At the head end of a lap steel guitar, the nut sets where the open strings end, how high they lie and how far apart. Please design it; 3,000 a year, indoor use, sweaty hands.

It stands in a groove in the body, 4.9 x 46.4 mm and 3 mm deep, with 1.7 mm corner radii. Measure x from the nut's bridge-side face toward the head, y from the centre line and heights from the body's face.

The strings are 0.91, 0.76, 0.61, 0.56, 0.46 and 0.38 mm, at 7.4 mm pitch. All tops must be level at 12.1 mm. From the nut they run down to their posts and touch them at height 4.5 mm: the outer pair at x = 47, y = ±16.4; the next at 77.5, ±17.9; the inner pair at 108, ±19.4. Each pulls up to 125 N.

The outer strings turn about 9 degrees here, so each presses with 2 x 125 x sin 4.6° = 20 N. A thin steel string under that load wants a hard, smooth seat. Melamine gives it and can be compression-moulded solid from a weighed pellet. There is then no gate on the foot, which has only 0.2 mm a side in the groove.

The block is 4.5 x 46 mm and 15.6 mm tall: 3 mm in the groove, 12.1 mm to the string tops and 0.5 mm of crown above them. One degree of draft frees it from the mould.

Each slot is 0.1 mm wider than its string and deep enough to bring the top level at the front. The string takes a third of its turn at that edge. The slot then curves down and sideways toward the post, which spreads the rest along its wall. Slots open upward, so the mould forms them.

The model, in CadQuery:

```python
"""String nut. Synthetic bone, solid.

The solid's z = 0 lies under its foot, 3 mm below the body's face. TOP, HEAD_Z, CROWN_Z and STRING_Z are heights over
the back of the body, whose face is at TOP."""

import cadquery as cq

GAUGES = (0.91, 0.76, 0.61, 0.56, 0.46, 0.38)  # C6 set
NUT_PITCH = 7.4
ROW = (2.5, 1.5, 0.5, -0.5, -1.5, -2.5)
PROUD = 0.1  # string tops over the saddle
TOP = 40
HEAD_Z = 25
NUT_W = 46
NUT_T = 4.5
NUT_R = 1.5
NUT_SUNK = 3
SLOT_PLAY = 0.1
NUT_LIP = 0.5  # the nut's crown over the string tops
BRIDGE_T = 3
SADDLE_H = 9
CROWN_Z = TOP + BRIDGE_T + SADDLE_H
STRING_Z = CROWN_Z + PROUD
POSTS = [(47 + 30.5 * k, 19 + 1.5 * k) for k in range(3)]  # the second string passes clear of the first post's turns
TUNERS = [(x, y, 1) for x, y in POSTS] + [(x, -y, -1) for x, y in POSTS[::-1]]  # in the order of the strings
WAIST_D = 4.6
WAIST = (17.5, 24)


def landing(i):
    """Where string i meets its post."""
    x, y, side = TUNERS[i]
    return cq.Vector(x, y - side * (WAIST_D + GAUGES[i]) / 2, HEAD_Z + WAIST[0] + 2)


def in_nut(i, x):
    """The axis of string i in its slot. All tops are level at the front edge, where the string takes a third of its
    turn toward the post; the slot curves through the rest, so that the side pull is spread along its wall."""
    start = cq.Vector(0, ROW[i] * NUT_PITCH, STRING_Z - GAUGES[i] / 2)
    way = (landing(i) - start) * (1 / landing(i).x)
    run = x * (1 + x / NUT_T) / 3
    return start + cq.Vector(x, way.y * run, way.z * run)


foot = cq.Vector(0, 0, TOP - NUT_SUNK)
outline = cq.Sketch().rect(NUT_T, NUT_W).vertices().fillet(NUT_R)
nut = (
    cq.Workplane("XY", origin=(NUT_T / 2, 0, 0))
    .placeSketch(outline)
    .extrude(STRING_Z + NUT_LIP - foot.z, taper=1)
    .faces(">Z")
    .edges()
    .fillet(0.4)
)
for i, d in enumerate(GAUGES):
    sections = [
        cq.Workplane(cq.Plane(origin=in_nut(i, x) - foot, xDir=(0, 0, 1), normal=(1, 0, 0)))
        .center(2 - d / 2, 0)
        .slot2D(4, d + SLOT_PLAY)
        .val()
        for x in (0, NUT_T / 2, NUT_T)
    ]
    nut = nut.cut(cq.Workplane(obj=cq.Solid.makeLoft(sections)))

result = nut
```
